This guard piece runs round the two rear rotors of a racing quadcopter at blade height.

Datum: the craft's centre, x toward the tail, z 0 at the piece's underside.

- Rotor axes at x 49.5, y ±49.5; blades reach 31.75 mm from them.
- Closed upright frames, 5.5 thick, at y ±12.75; end posts from x 65 to 71, notched 6.3 high to x 65.8; M2 screws from outside at z 3.
- An antenna holder sits in and between the frames, from z 6.3 up.
- Each corner has a bumper, its back 39 mm out from the rotor's axis. Two hollow lugs reach 2.1 further in; the hollow is 31.7 wide and its roof lies at z 5.1. M2 screws sit 13.5 either side of the corner's diagonal.
- Beyond the diagonal the side guard's end lies behind the far lug, its outer face 36.9 out, and takes that screw's thread.
- A corner takes 100 N inward.

Quantity: 50 a year.

Blades spin inside this piece, so their gap comes first. The flats stand 34.5 mm from each axis, 2.75 clear of the tips; the elbows beside the frames come to 2.25. PA12 printed in nylon powder is stiff enough to hold such gaps in ordinary knocks, and needs no mould for 50 pieces.

I carry the band unbroken behind the whole bumper, so that the joint with the side guard lies to one side of the corner, where a blow lands. Past the diagonal it thins to a 2.1 mm tongue that laps the side guard's end. The far screw passes through the tongue in a 2.3 mm hole and pulls both together. The near screw bites in a 1.6 mm hole, where the band is 6.3 deep thanks to a 1.8 mm thickening inside.

At both lugs the top is lowered to 4.95 mm, so the band enters the hollows as tenons. The hollow's roof then stops it from riding up past the bumper. Height elsewhere is 6, to suit the notches.

The part in build123d (millimetres):

```python
"""Tail rail."""

import math
from build123d import *

PILOT = 1.6
CLEAR = 2.3
PLAY = 0.15
STACK = 25.5  # the standard square hole pattern of control board and video unit
RIB_AT = STACK / 2
RIB_T = 5.5
RIB_END = 71
BAND = 6
RIB_OUT = RIB_AT + RIB_T / 2
RIB_BAY = RIB_END - BAND
MOTOR_AT = 49.5
MOTOR_R = MOTOR_AT * math.sqrt(2)  # 140 mm diagonal
GUARD_IN = 34.5
RAIL_W = 4.5
RAIL_H = 6
GUARD_OUT = GUARD_IN + RAIL_W
BRIDGE_IN, BRIDGE_OUT, BRIDGE_WAIST = 60, 65.8, 8  # the notch leaves 5.2 of the rib behind each rail
ELBOW_RISE, ELBOW_RUN = 1.1, 6.5  # the elbow round each rib is filled to 3.8 thick, 2.25 clear of the blades
BUMPER_W = 33.5
BUMPER_SCREW = 13.5
LUG_W = 6.2
LUG_DEEP = 2.1
LUG_WALL = 0.9
GUSSET, GUSSET_FROM = 1.8, 9  # stiff rails need more hold for the bumper screws
SPLICE_R, SPLICE_SCREW = MOTOR_R + GUARD_IN + RAIL_W / 2, 5.5
UP = (Align.CENTER, Align.CENTER, Align.MIN)


def diagonal(out, across):
    """The point so far out along an arm from its motor, and so far across it toward +x."""
    return (MOTOR_AT + (out + across) / math.sqrt(2), MOTOR_AT + (out - across) / math.sqrt(2))


def rail_half(end_rail, lower):
    """Half a guard rail, from the middle of its bridge on +x round the rotor on +y to the joint behind the bumper."""
    tan = math.tan(math.radians(22.5))
    neck = RIB_OUT + PLAY
    outer = (MOTOR_AT + GUARD_OUT, MOTOR_AT - GUARD_OUT * tan)
    inner = (MOTOR_AT + GUARD_IN, MOTOR_AT - GUARD_IN * tan)
    elbow = [(inner[0] - inner[1] + neck + ELBOW_RUN, neck + ELBOW_RUN), (BRIDGE_IN, neck + ELBOW_RISE)]
    lug, floor, tenon = BUMPER_W / 2 - LUG_W - PLAY, GUARD_OUT - LUG_DEEP, BUMPER_W / 2 - LUG_WALL - PLAY
    # Stiff rails can't be bent through the ribs, so they are joined behind each bumper
    if lower:  # a scarf, which the arm's lip splices
        scarf = RAIL_W / 2 * (-1 if end_rail else 1)
        joint = [(floor, lug), (GUARD_OUT, lug), (GUARD_OUT, PLAY / 2 + scarf), (GUARD_IN, PLAY / 2 - scarf)]
        tip = joint[2 if end_rail else 3]
    elif end_rail:  # it runs unbroken along the bumper, takes both its screws, and laps the side rail under the far lug
        joint = [(floor, tenon), (GUARD_OUT, tenon), (GUARD_OUT, -tenon), (floor, -tenon), (floor, PLAY - lug), (GUARD_IN, PLAY - lug + floor - GUARD_IN)]
        tip = joint[-1]
    else:  # the bumper's screw goes through the end rail into it
        joint = [(floor, lug), (GUARD_IN, lug - floor + GUARD_IN)]
        tip = joint[-1]
    with BuildPart() as rail:
        with BuildSketch() as plan:
            Polygon((BRIDGE_IN, 0), (RIB_BAY, 0), (RIB_BAY, BRIDGE_WAIST), (BRIDGE_OUT, BRIDGE_WAIST), (BRIDGE_OUT, neck),
                    (outer[0] - outer[1] + neck, neck), outer, diagonal(floor, GUARD_OUT * math.sqrt(2) - floor), *[diagonal(*corner) for corner in joint],
                    diagonal(GUARD_IN, GUSSET_FROM), diagonal(GUARD_IN - GUSSET, GUSSET_FROM + GUSSET),
                    diagonal(GUARD_IN - GUSSET, GUARD_IN * tan + GUSSET), inner, *elbow, align=None)
            for corner, radius in ((outer, 1.2), (inner, 1.2), (elbow[1], 1.2), ((BRIDGE_OUT, neck), 0.8), (diagonal(*tip), 0.3)):
                fillet(plan.vertices().sort_by_distance((*corner, 0))[0], radius)
        extrude(amount=RAIL_H)
        with Locations((BRIDGE_OUT, RIB_AT, RAIL_H / 2)):
            Cylinder(PILOT / 2, 12, rotation=(0, 90, 0), mode=Mode.SUBTRACT)
        with Locations(Plane((*diagonal(floor, BUMPER_SCREW), RAIL_H / 2), z_dir=(1, 1, 0))):
            Cylinder(PILOT / 2, 12, mode=Mode.SUBTRACT)
        if lower:  # for the arm's screw
            with Locations(diagonal(SPLICE_R - MOTOR_R, SPLICE_SCREW)):
                Cylinder(PILOT / 2, RAIL_H, align=UP, mode=Mode.SUBTRACT)
        elif end_rail:  # both ends of the flat go into the hollow lugs as tenons
            with Locations(Plane((*diagonal(floor, -BUMPER_SCREW), RAIL_H / 2), z_dir=(1, 1, 0))):
                Cylinder(CLEAR / 2, 12, mode=Mode.SUBTRACT)
            with Locations(*[Location((*diagonal(floor + LUG_DEEP, side * (lug + LUG_W / 2)), RAIL_H - LUG_WALL - PLAY), (0, 0, 45)) for side in (-1, 1)]):
                Box(2 * LUG_DEEP, LUG_W, RAIL_H, align=UP, mode=Mode.SUBTRACT)
    return rail.part


end_rail = True
lower = False

with BuildPart() as whole:
    add(rail_half(end_rail, lower))
    mirror(about=Plane.XZ)

result = whole.part
```
